The drone's upper deck has an opening through which the electronics lift out, and it needs a cover against rain. The opening is 210 mm along x and 258 mm along y, with 24 mm corners, centred on the hub. Four M3 button screws go down into posts at x/y 112/−10, 22/136, −112/10 and −22/−136; their heads are 1.7 mm high. Two brackets stand on the deck from y = ±143 outward. The strap of the hydrogen cylinder passes 3 mm above the deck at x ±86 to ±106, and the saddle that it runs round, 4.3 mm above the deck, reaches out to x ±114. Neither may rub. The lid carries no load and comes off for service. We need 40 a year, and every gram counts.

Strap and saddle keep the lid thin. At 0.8 mm it leaves 2.2 mm under the strap, and 1.8 mm between the saddle and the screw heads at x ±112. A thicker lid would eat into both gaps and weigh more.

The lid is 234 × 282 mm, so it laps the deck by 12 mm all round and ends 2 mm short of the brackets. That lap and the four screws keep rain from falling into the opening; there is no gasket. Phenolic laminate does not conduct over the electronics, and weighs about 74 g where aluminium would weigh 143 g. It is routed from sheet, with 4 mm corners and 3.4 mm holes.

The part in CadQuery (millimetres):

```python
"""Hatch lid. Keeps the rain off the electronics."""

import math

import cadquery as cq

CLEAR3 = 3.4
ARM_ANGLES = (30, 90, 150, 210, 270, 330)
LID = (234, 282, 4)
LID_T = 0.8
LID_SCREWS = ((112, -10), (22, 136))


def turned(point, angle):
    """A place in plan, turned about the centre."""
    x, y = point[:2]
    c, s = math.cos(math.radians(angle)), math.sin(math.radians(angle))
    return (x * c - y * s, x * s + y * c, *point[2:])


def on_points(points, angles=ARM_ANGLES):
    return [turned(p, a) for a in angles for p in points]


LID_HOLES = on_points(LID_SCREWS, (0, 180))

length, width, corner = LID
lid = (
    cq.Workplane("XY")
    .box(length, width, LID_T, centered=(True, True, False))
    .edges("|Z")
    .fillet(corner)
    .faces(">Z")
    .workplane(origin=(0, 0, 0))
    .pushPoints(LID_HOLES)
    .hole(CLEAR3)
)

result = lid
```
